A circuit breaker's trip latch has two equal plates with a roller between them, and we need 20,000 plates a year. They swing 19° on an 8 mm pin. From that pin, toward the line end and forward, the 8 mm roller sits on a 3 mm pin at 3.5 and 18 mm; it is 3.2 mm wide and holds down a cradle that pushes forward with 600 N. Toward the load end, a ledge on the trip bar supports the plates 4 mm behind the pivot, with its edge 27.8 mm out, and must hold them by 1.2 mm. A return spring of about 7 N pulls on a 3 mm peg at 2.5 mm toward the line end and 9 mm back, and a 5 mm stop pin lies 8 mm toward the load end and 9.4 mm forward. Sleeves leave 9.6 mm for plates and roller.

This plate turns a 600 N load into one that a light trip bar can hold. The load passes 3.5 mm beside the pivot and the tail is 29 mm long, so the ledge carries only 600 x 3.5 / 29 = 72 N for the pair.

The plate is blanked from tempered 42CrMo4 strip, 3 mm thick, and blackened. Strip that is already hard needs no later heat treatment, which could warp the tail and change its 1.2 mm hold on the ledge. With the roller, two plates take 9.2 mm of the 9.6 mm.

The tail deepens from 4.5 mm to about 8 mm at the hub, where its 36 N share gives about 24 MPa. The arm to the roller is 9 mm wide, and its straight edge toward the load end meets the stop pin after 19°.

The holes for roller pin and peg are reamed to 2.98 mm for a press fit, which ties the plates together.

CAD program (CadQuery, mm):

```python
"""Latch. One of two plates, with the roller between them."""

import cadquery as cq

SPLIT = 68
LATCH = cq.Vector(-65, 62)
TRIP_BAR = cq.Vector(-94, SPLIT)
LINK_T = 3
PIN_HOLE = 8.15
ROLLER = cq.Vector(3.5, 18)
LATCH_BACK = -2
LATCH_HOLE = 2.98
LATCH_PEG = cq.Vector(2.5, -9)
LEDGE = cq.Vector(0, -10)

drilled = True

tail, head = TRIP_BAR + LEDGE - LATCH, ROLLER.x - LATCH_BACK
latch = (
    cq.Workplane("XY")
    .polyline(
        [
            (tail.x, tail.y),
            (0, tail.y),
            (7, 0),
            (ROLLER.x + 3.5, ROLLER.y),
            (LATCH_BACK, ROLLER.y),
            (LATCH_BACK, 5),
            (tail.x, tail.y + 4.5),
        ]
    )
    .close()
    .extrude(LINK_T / 2, both=True)
    .moveTo(0, 0)
    .circle(8)
    .extrude(LINK_T / 2, both=True)
    .moveTo(ROLLER.x, ROLLER.y)
    .circle(head)
    .extrude(LINK_T / 2, both=True)
    .moveTo(LATCH_PEG.x, LATCH_PEG.y)
    .circle(9 / 2)
    .extrude(LINK_T / 2, both=True)
)

# rounds the inside corners
latch = (
    latch.edges("|Z")
    .edges(cq.selectors.BoxSelector((-8, -8.5, -LINK_T), (7.5, 15, LINK_T)))
    .fillet(1.5)
)

latch = latch.moveTo(0, 0).circle(PIN_HOLE / 2).cutThruAll()
if drilled:
    latch = (
        latch.pushPoints([(ROLLER.x, ROLLER.y), (LATCH_PEG.x, LATCH_PEG.y)])
        .circle(LATCH_HOLE / 2)
        .cutThruAll()
    )

result = latch
```
